A belt drive runs along each side of a robot's forearm. It needs a closed, smooth cover that keeps dust out and fingers away.

- Seat: a flat face with round ends, about 473 × 116 mm; the end centres are 357 mm apart.
- Tapped M4 holes in that face, 10 mm deep in use: measured from the first end centre, at 0, 89.25, 178.5, 267.75 and 357 mm along, and 51 mm to either side.
- A 1 mm gasket lies between.
- The drive stands up to 29.2 mm above the face.
- On one side of the arm a connector stands on the face too: 20 mm high, from 318 to 358 mm along, and up to 44 mm to either side, with its corners rounded to a 3 mm radius.
- The cover may stand at most 47 mm off the face, and no screw head may stick out, because the forearm enters machine doors.
- It gets knocks, and is taken off to tension the belt.
- The same cover fits both sides of the arm: 3,000 a year.

Three thousand equal covers a year pay for a metal die, and A356 stands the knocks. Gravity die casting also gives a smooth skin for paint.

The cover is 34 mm high with 4 mm walls. With the gasket, its ceiling is 31 mm above the face, 1.8 mm over the drive. The outline follows the seat, with round ends of 58 mm radius. A 12 mm radius runs round the crown, and all walls have 1.5° of draft.

The ten screws sit in bosses that reach from crown to rim. Each head is sunk to 9 mm above the rim, so nothing sticks out and a 20 mm screw is long enough: 9 mm of cover, 1 mm of gasket and 10 mm of thread. The bosses widen toward the crown, so the core draws out of the open side. The two beside the connector clear its corners by 0.6 mm.

Only the rim is milled, flat for the gasket, and the holes are drilled.

CAD program (CadQuery, mm):

```python
"""Side cover. The origin is at the first end centre on the milled rim, a gasket's 1 mm above the seat; z points to the crown."""

import cadquery as cq

DRAFT = 1.5  # degrees, on all cast walls
STOCK = 3  # half the height that skim clears; the rim itself is cast with 2 to mill off
CLEARANCE = {3: 3.4, 4: 4.5, 5: 5.5, 6: 6.6, 8: 9, 10: 11, 12: 13.5, 16: 18}
COUNTERBORE = {3: 6.5, 4: 8, 5: 10, 6: 11, 8: 15, 10: 18, 12: 20, 16: 34}

FORK_SPAN = 357
SIDE_SCREW_SPOTS = [(FORK_SPAN * k / 4, z) for k in range(5) for z in (-51, 51)]
SIDE_R = 58
SIDE_H = 34
SIDE_WALL = 4
SIDE_EDGE = 12
SIDE_SEAT = 9
SIDE_BOSS = 6


def pillow(r, height, edge):
    """A cast body: the side outline drawn up from the rim, with draft and rounded edges."""
    return (
        cq.Workplane("XY", origin=(FORK_SPAN / 2, 0, -2))
        .slot2D(FORK_SPAN + 2 * r, 2 * r)
        .extrude(height, taper=DRAFT)
        .faces(">Z")
        .edges()
        .fillet(edge)
    )


def side_cover_blank():
    boss_r = SIDE_BOSS + 0.9
    bosses = (
        cq.Workplane(cq.Plane((0, 0, SIDE_H - 2), (1, 0, 0), (0, 0, -1)))
        .pushPoints([(x, z * 1.1) for x, z in SIDE_SCREW_SPOTS])
        .slot2D(51 * 0.2 + 2 * boss_r, 2 * boss_r, 90)
        .extrude(SIDE_H + 1, taper=DRAFT)
    )
    room = pillow(SIDE_R - SIDE_WALL, SIDE_H - SIDE_WALL + 2, SIDE_EDGE - SIDE_WALL).cut(bosses)
    return pillow(SIDE_R, SIDE_H + 2, SIDE_EDGE).cut(room)


skim = cq.Workplane("XY", origin=(FORK_SPAN / 2, 0, -2 * STOCK)).box(
    2 * FORK_SPAN, 4 * SIDE_R, 2 * STOCK, centered=(True, True, False)
)

cover = (
    side_cover_blank()
    .cut(skim)
    .copyWorkplane(cq.Workplane("XY", origin=(0, 0, SIDE_H)))
    .pushPoints(SIDE_SCREW_SPOTS)
    .cboreHole(CLEARANCE[4], COUNTERBORE[4], SIDE_H - SIDE_SEAT)
)

result = cover
```
